In a robot joint, this piece carries the gear's output to the next link. Datum: the seam between joint and link, z into the joint.

- Link: bore Ø76, floor at z = −9; 18 M3 screw holes at z = −5 (10°, then every 20°); keyway for a 4 mm pin at 0°, z = −4.5.
- Bearing inner ring, bore 16, from z = 5 to 15; gear hub, bore 16, from 15 to 18; clamping ring from 18 to 23, which must press on the hub alone. All have eight 5.5 holes on Ø24 for M5 screws.
- A Ø11.98 hollow shaft, to be held for life, ending at z = 3.
- Under it a wire liner: collar Ø11.7 from z = 2 to 3, neck Ø10.3, and a key 2.4 wide reaching 5.7 from the axis.
- Seal lip for Ø74 at z = 3.8.
- Torque 120 N m, with as much tilting. 4,500 a year.

Everything here is concentric, so it is turned from bar and then drilled.

The M5 screws decide the material. For 120 N m each needs 120 / (8 × 0.012 × 0.15) = 8.3 kN of preload, and I tighten to about 12 kN. The web is 7 mm thick, so the threads see roughly 12,000 / 70 mm² = 170 MPa in shear. That is past the shear yield of 6061, about 160 MPa; C45 carries it, and also gives the seal a harder track.

One Ø15.99 boss centres both bearing and gear hub, so their errors do not add. It stops at z = 17.5, 0.5 short of the hub's top, which leaves the clamping ring on the hub alone. The shaft is bonded into the boss over 14.5 mm.

The Ø75.98 spigot has a 6 mm wall for the radial threads. Its dowel hole is reamed 3.98, since nothing else keeps the pin in. A small slot beside the centre hole stops the liner turning.

CAD program (CadQuery, mm):

```python
"""Large output flange."""

import cadquery as cq

LEAD_IN = 0.4
CLOSE = 0.02
TRUE = 0.01
WALL = 5
PORT_DEPTH = 9
PORT_SCREW_Z = -5
SPIGOT_WALL = 6
DOWEL_D = 4
DOWEL_PRESS = 0.02  # an ISO 2338 m6 dowel that nothing shuts in has its hole reamed under size
FLANGE_TOP = 5
TUBE_D = 12
LINER_HOLE = 10.6
LINER_SEAT = 2
LINER_KEY = 5
LINER_KEY_W = 3.2
BOSS_SHORT = 0.5

# One joint size. Z runs from the output seam to the cap, X along the branch.
d = 86
port_screws = 18
hub_bore = 16
hub_t = 3
hub_foot = 15
clamp_t = 5  # clamp ring, where the screws' heads are wider than the hub
bolt = 5  # flexspline screws
hub_bolts = 8
hub_circle = 24
hub_bolt_l = 25

bore = d - 2 * WALL
spigot = bore - CLOSE
spigot_bore = bore - 2 * SPIGOT_WALL
hub_top = hub_foot + hub_t
hub_seat = hub_top + clamp_t
flange_floor = hub_seat - hub_bolt_l
land = bore - 2

# One boss centres both the bearing's inner ring and the flexspline's hub.
boss, top = hub_bore - TRUE, hub_top - BOSS_SHORT
output_flange_profile = [
    (LINER_HOLE / 2, flange_floor + LEAD_IN),
    (LINER_HOLE / 2 + LEAD_IN, flange_floor),
    (spigot_bore / 2, flange_floor),
    (spigot_bore / 2, -PORT_DEPTH + LEAD_IN),
    (spigot_bore / 2 + LEAD_IN, -PORT_DEPTH),
    (spigot / 2 - LEAD_IN, -PORT_DEPTH),
    (spigot / 2, -PORT_DEPTH + LEAD_IN),
    (spigot / 2, 0),
    (land / 2, 0),
    (land / 2, FLANGE_TOP - 0.8),
    ((land - 0.8) / 2, FLANGE_TOP),
    (boss / 2, FLANGE_TOP),
    (boss / 2, top - 0.3),
    (boss / 2 - 0.3, top),
    (TUBE_D / 2 + 0.3, top),
    (TUBE_D / 2, top - 0.3),
    (TUBE_D / 2, LINER_SEAT),
    (LINER_HOLE / 2, LINER_SEAT),
]
flange = (
    cq.Workplane("XZ")
    .polyline(output_flange_profile)
    .close()
    .revolve(360, (0, 0, 0), (0, 1, 0))
    .rotate((0, 0, 0), (0, 0, 1), 180)
)

keyway = (
    cq.Workplane("XY", origin=(0, 0, flange_floor - 1))
    .center(LINER_KEY - 3, 0)
    .slot2D(6 + LINER_KEY_W, LINER_KEY_W)
    .extrude(LINER_SEAT + 0.2 - (flange_floor - 1))
)
flange = flange.cut(keyway)

# Threads for the flexspline
hub_threads = (
    cq.Workplane("XY", origin=(0, 0, flange_floor))
    .polarArray(hub_circle / 2, 0, 360, hub_bolts)
    .circle(bolt / 2)
    .extrude(FLANGE_TOP - flange_floor)
)
flange = flange.cut(hub_threads)


def spigot_hole(diameter, z, angle):
    """A hole through the spigot's wall, pointing outward at the angle."""
    depth = SPIGOT_WALL + 0.5
    return (
        cq.Workplane("YZ", origin=(bore / 2 + 0.2 - depth, 0, z))
        .circle(diameter / 2)
        .extrude(depth)
        .rotate((0, 0, 0), (0, 0, 1), angle)
    )


for k in range(port_screws):
    flange = flange.cut(spigot_hole(3, PORT_SCREW_Z, 360 * (k + 0.5) / port_screws))
flange = flange.cut(spigot_hole(DOWEL_D - DOWEL_PRESS, -PORT_DEPTH / 2, 0))

result = flange
```
